- The running surface of a free wheel on a pool cleaner. It must not mark a vinyl liner, and must resist sliding sideways on wet tiles.
- Datum: wheel axis and the wheel's outer face plane, with depth counted inward.
- The wheel's axis stands 82.5 mm above the floor.
- It sits on a PP rim: a ring of 74.5 mm inner and 77.5 mm outer radius, from 6.5 to 36 mm deep. At 6.5 mm depth a flange runs inward from it to 63.5 mm radius, broken by three windows.
- 170 N on one wheel when the robot is set down full of water; 30 to 40 rpm in use.
- Chlorine, sun, 10 to 40 °C.
- Four per robot, 80,000 a year.

Sideways jets and rough handling try to peel the tyre off, so it should not rely on a stretch fit. I mould TPE directly over the PP rim, where it bonds, and let it wrap the ring as well: 5 mm thick outside, about 4.5 mm inside and 4 mm past the inner edge. A lip runs in over the flange to 64 mm radius. Even if the bond fails somewhere, the rubber is locked round the rim.

The tread is 40 mm wide, so on the floor the wheel touches the liner only with rubber. The mould parts in the middle of the tread. From there the radius falls from 82.5 to 82.1 mm toward both edges, which gives the draft and puts the load on the middle. The edges are rounded by 2 mm, and by 4 mm where the outer face turns in to the lip, so that nothing sharp meets the liner.

The model, in CadQuery:

```python
"""Tyre. z = 0 is its outer face and z points outward along the axis, so depths are negative."""

import math
import cadquery as cq

DRAFT = 0.7
WHEEL_R = 82.5
TYRE_W = 40
LIP_R, FACE_R, BARREL_R, RIM_R, RIM_T = 64, 72, 70, 74.5, 3
DISH_EDGE, DISH_T, ARM_STEP = -3.5, 2.6, -6.5
WINDOW_R, WINDOW_AT, WINDOW_DEEP = 48, 92, -10.5
HUB_END = -43
RIB_T = 1.4


def tan(degrees):
    return math.tan(math.radians(degrees))


def ring(points):
    """A round piece from the radius and height of its corners."""
    return cq.Workplane("XZ").polyline(points).close().revolve(360, (0, 0), (0, 1))


def hub_rim():
    """The part of the hub which lies inside the tyre."""
    edge, deep = LIP_R - 0.5, 4 - TYRE_W
    return ring([
        (edge, ARM_STEP),
        (RIM_R + RIM_T, ARM_STEP),
        (RIM_R + RIM_T - 0.4, deep),
        (RIM_R + 0.4, deep),
        (RIM_R, ARM_STEP - DISH_T),
        (edge, ARM_STEP - DISH_T),
    ])


def arm_rib():
    """The outer end of a drafted rib along an arm, thinnest at its lower edge."""
    start, end = LIP_R - 2, LIP_R + 4
    low, high = HUB_END + 1, -0.5
    a, b = RIB_T / 2, RIB_T / 2 + (high - low) * tan(DRAFT)
    wedge = (
        cq.Workplane("YZ", origin=(start - 1, 0, 0))
        .polyline([(-a, low), (a, low), (b, high), (-b, high)])
        .close()
        .extrude(end - start + 2)
    )
    side = (
        cq.Workplane("XZ")
        .polyline([(start, ARM_STEP - 1), (end, ARM_STEP - 1), (end - 0.5, WINDOW_DEEP - 2), (start, WINDOW_DEEP - 2)])
        .close()
        .extrude(5, both=True)
    )
    return side.intersect(wedge)


def hub_window():
    root, tip = WINDOW_DEEP - 1, 2
    post = cq.Solid.makeCone(WINDOW_R + (tip - root) * tan(DRAFT), WINDOW_R, tip - root, cq.Vector(WINDOW_AT, 0, root))
    limit = cq.Workplane("XY", origin=(0, 0, root - 1)).circle(RIM_R - 0.5).extrude(tip - root + 2)
    return cq.Workplane(obj=post).intersect(limit)


def make_hub():
    hub, rib, window = hub_rim(), arm_rib(), hub_window()
    for turn in (60, 180, 300):      # ribs along the arms
        hub = hub.union(rib.rotate((0, 0, 0), (0, 0, 1), turn))
    for turn in (0, 120, 240):
        hub = hub.cut(window.rotate((0, 0, 0), (0, 0, 1), turn))
    return hub


tyre = ring([
    (LIP_R, DISH_EDGE - 1.5),
    (FACE_R, 0),
    (WHEEL_R - 0.4, 0),
    (WHEEL_R, -TYRE_W / 2),
    (WHEEL_R - 0.4, -TYRE_W),
    (BARREL_R + 2.5, -TYRE_W),
    (BARREL_R + 0.4, 3 - TYRE_W),
    (BARREL_R, ARM_STEP - 4),
    (LIP_R, ARM_STEP - 1.5),
])
tyre = tyre.edges("<Z").fillet(2)
tyre = tyre.edges(">Z").edges(cq.selectors.RadiusNthSelector(0)).fillet(4)
tyre = tyre.edges(">Z").edges(cq.selectors.RadiusNthSelector(-1)).fillet(2)

result = tyre.cut(make_hub())
```
